The front strip of a walking robot's shin cover closes the gap between two side covers.

Datum: knee axis at the leg's middle; x sideways, y back, z up, in mm.

- Side covers' edges at x: ±19 at z −362, ±21 at −269, ±24 at −229, ±31 at −184, ±42 at −116, ±46 from −74 to −34, ±41 at 28. Their skin there lies at y −60 to −64.
- Screws for plastic, 2.9 mm, come through the side covers along x at y −55 and reach 6.5 deep: from x ±46 at z −60, ±35.9 at −154, ±22.6 at −248, ±19.6 at −342.
- The leg's frame, drives and rods reach forward to y −46; around z −116 a crank and its rod end reach y −51. A 6 mm cable passes near the leg's middle at z −69, its centre at y −56.
- The thigh's cover ends at z 31.
- The front is seen and gets knocked; no screws there.
- It comes off first for service, forward.
- 80 a year, left and right alike.

The strip is 390 mm tall, changes width all the way and curves in both directions. At this number it is printed in tough resin and lacquered; a mould would not pay back. It lies aslant in the printer because of its length.

The wall is 2.5 mm. The front is slightly crowned, which stiffens the wide part below the knee, and it runs on from the side covers' skin, so the seams stay flush.

The screws come from the sides, so the strip needs something for them to bite into. Eight lugs, 9 mm across, grow out of the back of the front wall, each with a pilot hole along x. They stay in front of y −50, clear of the drives, and none lies at the height where the crank reaches furthest forward. The cable passes between the two upper ones. Since the lugs join the wall along their whole length, a knock beside them goes into them directly. With the eight screws out, the strip lifts straight forward. Each long edge stands 0.3 mm inside the side cover's edge: a strip exactly as wide as the opening would leave nothing for lacquer and print error, and could jam. The screws still bite 6.2 mm into the lugs. The top edge stops at z 28, 3 mm below the thigh's cover.

The lugs alone don't hold the top. Above the upper ones the strip runs on for 88 mm: with nothing behind it there, a push of 10 N on its top edge bends it in by about 9 mm (resin of 2 GPa), and a knock at the knee drives it in behind the side covers' edges. The side covers' designer is therefore asked for a tab on each cover, behind the strip's edge at z 10, 12 mm tall, 4 mm thick and reaching 8 mm in. The strip's back is plain there and rests on the tabs; it still comes off forward.

CAD program (build123d, mm):

```python
"""Shin front. z counts from the floor, so the knee axis lies at z 514."""

import functools
import math
from types import SimpleNamespace as Sizes
from build123d import *

X, Y, Z = Vector(1, 0, 0), Vector(0, 1, 0), Vector(0, 0, 1)
CUT, KEEP = Mode.SUBTRACT, Mode.INTERSECT
HEADS = {
    "ISO4762": {2.5: (4.5, 2.5, 2), 3: (5.5, 3, 2.5), 4: (7, 4, 3), 5: (8.5, 5, 4), 6: (10, 6, 5)},
    "ISO7380": {2.5: (4.7, 1.4, 1.5), 3: (5.7, 1.65, 2), 4: (7.6, 2.2, 2.5), 5: (9.5, 2.75, 3), 8: (14, 4.4, 5)},
    "ISO10642": {3: (6.72, 1.86, 2), 4: (8.96, 2.48, 2.5), 5: (11.2, 3.1, 3)},
    "TAPPING": {2.2: (4, 1.6, 1.5), 2.9: (5.5, 2.4, 2)},
}
CAP, BUTTON, SUNK, TAPPING = HEADS
WALL = 2.5  # printed covers
SEAM = 0.3  # between two covers
POST_D = 11


def at(origin, z=Z, x=None):
    """A place whose z axis points along z."""
    z = Vector(z).normalized()
    x = Vector(x) if x is not None else (X if abs(z.X) < 0.5 else Y)
    return Plane(Vector(origin), x_dir=x - z * x.dot(z), z_dir=z).location


def outline(corners):
    """A sketch from corners (u, v) or (u, v, radius)."""
    with BuildSketch(mode=Mode.PRIVATE) as sketch:
        with BuildLine():
            Polyline(*[c[:2] for c in corners], close=True)
        make_face()
        for corner in corners:
            if len(corner) > 2:
                fillet(sketch.vertices().sort_by_distance((*corner[:2], 0))[0], corner[2])
    face = sketch.sketch.face()
    return face if face.normal_at().Z > 0 else -face


def belt(wheels):
    """A sketch that runs anticlockwise round circles (u, v, radius); it passes those of negative radius on their other side."""
    leaves, meets = [], []
    for (u0, v0, r0), (u1, v1, r1) in zip(wheels, wheels[1:] + wheels[:1]):
        out = math.atan2(v1 - v0, u1 - u0) - math.acos((r0 - r1) / math.hypot(u1 - u0, v1 - v0))
        leaves.append((Vector(u0 + r0 * math.cos(out), v0 + r0 * math.sin(out)), out))
        meets.append((Vector(u1 + r1 * math.cos(out), v1 + r1 * math.sin(out)), out))
    edges = []
    for k, (u, v, r) in enumerate(wheels):
        (start, a0), (end, a1) = meets[k - 1], leaves[k]
        if r:
            middle = a0 + math.copysign((math.copysign(1, r) * (a1 - a0)) % math.tau, r) / 2
            edges.append(Edge.make_three_point_arc(start, Vector(u + r * math.cos(middle), v + r * math.sin(middle)), end))
        edges.append(Edge.make_line(end, meets[k][0]))
    return Face(Wire(edges))


def both_halves(half):
    """The corners of an outline that is symmetric about u = 0, from those on its +u side."""
    return [*half, *((-c[0], *c[1:]) for c in reversed(half) if c[0])]


def prism(shape, plane, a, b):
    return Solid.extrude(shape.moved(plane.offset(a).location), plane.z_dir * (b - a))


def along_x(shape, x0, x1):
    """A sketch in (y, z), extruded."""
    return prism(shape, Plane.YZ, x0, x1)


def along_y(shape, y0, y1):
    """A sketch in (x, z), extruded."""
    return prism(shape, Plane.XZ, -y0, -y1)


def evenly(rows, step=20):
    """Rows at even steps, on curves that pass through the given ones and never overshoot them."""
    gaps = [math.hypot(b[0] - a[0], max(abs(v - u) for u, v in zip(a[1:], b[1:]))) for a, b in zip(rows, rows[1:])]
    rates = [[(v - u) / h for u, v in zip(a, b)] for a, b, h in zip(rows, rows[1:], gaps)]
    slopes = [rates[0], *([2 * p * q / (p + q) if p * q > 0 else 0 for p, q in zip(a, b)] for a, b in zip(rates, rates[1:])), rates[-1]]
    out, count = [], max(round(sum(gaps) / step), 8)
    for i in range(count + 1):
        s, k = i * sum(gaps) / count, 0
        while k < len(gaps) - 1 and s > gaps[k]:
            s, k = s - gaps[k], k + 1
        t, h = s / gaps[k], gaps[k]
        out.append([(1 + 2 * t) * (1 - t) ** 2 * a + t * (1 - t) ** 2 * h * p + t * t * (3 - 2 * t) * b + t * t * (t - 1) * h * q for a, b, p, q in zip(rows[k], rows[k + 1], slopes[k], slopes[k + 1])])
    return out


def skin(rows, corners, crowns=None, wall=0, top=None, step=20):
    """A smooth body along z. corners(row) gives a section's points anticlockwise: creases with arcs of the given crowns
    between them, or else points of one closed curve. With wall it is the room inside, closed at the top if top is true."""
    rows = evenly(rows, step)
    levels, rings, wires = [r[0] for r in rows], [[Vector(*p) for p in corners(*r[1:])] for r in rows], []
    for k, (z, ring) in enumerate(zip(levels, rings)):
        if wall:
            below, above = max(k - 1, 0), min(k + 1, len(rows) - 1)
            drop = wall * (k / (len(rows) - 1)) ** 3 if top else 0
            moved = []
            for i, p in enumerate(ring):
                normals = [Vector(d.Y, -d.X).normalized() for d in (p - ring[i - 1], ring[(i + 1) % len(ring)] - p)]
                out = (normals[0] + normals[1]).normalized()
                lean = (rings[below][i] - rings[above][i]).dot(out) / (levels[above] - levels[below])
                moved.append(p - out * ((wall * math.hypot(1, lean) - lean * drop) / (out.dot(normals[0]) if crowns else 1)))
            ring, z = moved, z - drop - (k == 0) + (k == len(rows) - 1 and not top)
        ring = [p + Z * z for p in ring]
        if crowns:
            sides = zip(ring, ring[1:] + ring[:1], crowns)
            wires.append(Wire([Edge.make_three_point_arc(a, (a + b) / 2 + (b - a).cross(Z) * c, b) if c else Edge.make_line(a, b) for a, b, c in sides]))
        else:
            wires.append(Wire([Edge.make_spline(ring, periodic=True, parameters=list(range(len(ring) + 1)))]))
    return Solid.make_loft(wires)


def posts(bolts, reach=150, d=POST_D):
    """The bosses through which a cover is screwed to its frame."""
    return [rod(p, d, -bolts.grip, reach) for p in bolts.places]


def rod(place, d, z0, z1):
    """A cylinder along the z axis of a place."""
    return Solid.make_cylinder(d / 2, abs(z1 - z0), Plane(place * Pos(0, 0, min(z0, z1))))


def screws(kind, d, length, grip, places, bright=False):
    """A set of screws. Each place is the face that the head bears on; the thread begins grip below it."""
    size = f"{'' if kind == TAPPING else 'M'}{d}x{length}"
    name = dict(zip(HEADS, ("cap", "button", "countersunk", "tapping")))[kind] + " screw "
    name = ("Bright " + name if bright else name.capitalize()) + size
    return Sizes(kind=kind, d=d, length=length, grip=grip, places=list(places), name=name, sold_as=f"{kind} {size}", finish="steel" if bright else "blackened steel")


def pilots(bolts, frame=Location()):
    """Cuts the pilot holes for a set of tapping screws."""
    add([rod(frame * p, 0.8 * bolts.d, 0.01 - bolts.grip, -bolts.length - 1.5) for p in bolts.places], mode=CUT)


KNEE_Z = 514
FORK_OUT = 50
SHIN_WEDGE = 24


def seam_lug(place, reach):
    """A boss on the front or back wall for a screw that runs across the leg."""
    x, y, z = place.position
    out = round((place * Pos(Z)).position.X - x)
    return along_x(belt([(y, z, 4.5), (y + math.copysign(14, y), z, 4.5)]), *sorted((x - 15 * out, x + reach * out)))


SHIN_BEAM = 16
SHIN_COVER_SCREWS = screws(CAP, 3, 10, 3, [at((s * (u + 3), y, z), X * s) for s in (1, -1) for u, y, z in ((FORK_OUT, -22, 468), (SHIN_BEAM, 8, 172))])  # from the leg's middle
SHIN_ROWS = [
    (152, 21, -60, 45, 30), (200, 22, -61, 47, 40), (245, 23, -62, 49, 60), (285, 26, -62, 57, 75), (330, 33, -63, 62, 76),
    (398, 44, -64, 70, 51), (440, 48, -64, 73, 35), (480, 48, -63, 74, 31), (545, 42, -60, 75, 31),
]
SHIN_TOP = 542
KNEE_CHEEK, KNEE_CHEEK_Z = 53, 474  # where the rounded cheeks begin beside the front band, and the level of their centre
KNEE_CHEEK_R = (63, 56, 44)  # at their inner edge, their shoulder and their outer edge
SHIN_SEAM = [(19, 140), (20, 200), (21, 245), (24, 285), (31, 330), (42, 398), (46, 440), (46, 480), (40, 550)]
BAND_SCREWS = screws(TAPPING, 2.9, 9.5, 3, [at((s * (u + 3), -55, z), X * s) for s in (1, -1) for u, z in ((46, 454), (35.9, 360), (22.6, 266), (19.6, 172))])


def shin_body(wall):
    corners = lambda f, yf, w, yb: both_halves([(f, yf), (w, -45), (w, yb - 12), (w - 12, yb)])
    inner, shoulder, outer = (r - wall for r in KNEE_CHEEK_R)
    section = outline([(KNEE_CHEEK - wall, inner), (70, shoulder, 14), (78, outer), (78, 110), (KNEE_CHEEK - wall, 110)]).moved(Pos(0, 0, KNEE_CHEEK_Z) * Rot(60, 0, 0))
    over_cheek = Solid.revolve(section, 130, Axis((0, 0, KNEE_CHEEK_Z), X))
    return skin(SHIN_ROWS, corners, (0.04, 0.02, 0.1, 0.02, 0.1, 0.02, 0.04, 0.01), wall).cut(over_cheek)


@functools.cache
def shin_shell():
    back = math.tan(math.radians(SHIN_WEDGE))
    side = belt([(0, KNEE_Z, SHIN_TOP - KNEE_Z), (-80, SHIN_TOP, 0), (-80, 100, 0), (100, 100, 0), (100, KNEE_Z - 100 / back, 0), (30 * back, KNEE_Z - 30, 0)])
    lining = outline([((KNEE_Z - z) * back + thick, z) for z, thick in ((335, -3), (335, 9), (445, 9), (445, -3))])  # keeps the wall where the calf is cut back
    with BuildPart() as shell:
        add(shin_body(0))
        add(shin_body(WALL).cut(along_x(lining, -100, 100), *posts(SHIN_COVER_SCREWS), *(seam_lug(p, 40) for p in BAND_SCREWS.places)), mode=CUT)
        add(along_x(side, -100, 100), mode=KEEP)
    return shell.part


def shin_band():
    """What lies between the side covers' edges, clear of both."""
    return along_y(outline(both_halves([(x - SEAM, z) for x, z in SHIN_SEAM])), -90, -46)


with BuildPart() as cover:
    add(shin_shell())
    add(shin_band(), mode=KEEP)
    pilots(BAND_SCREWS)

result = cover.part
```
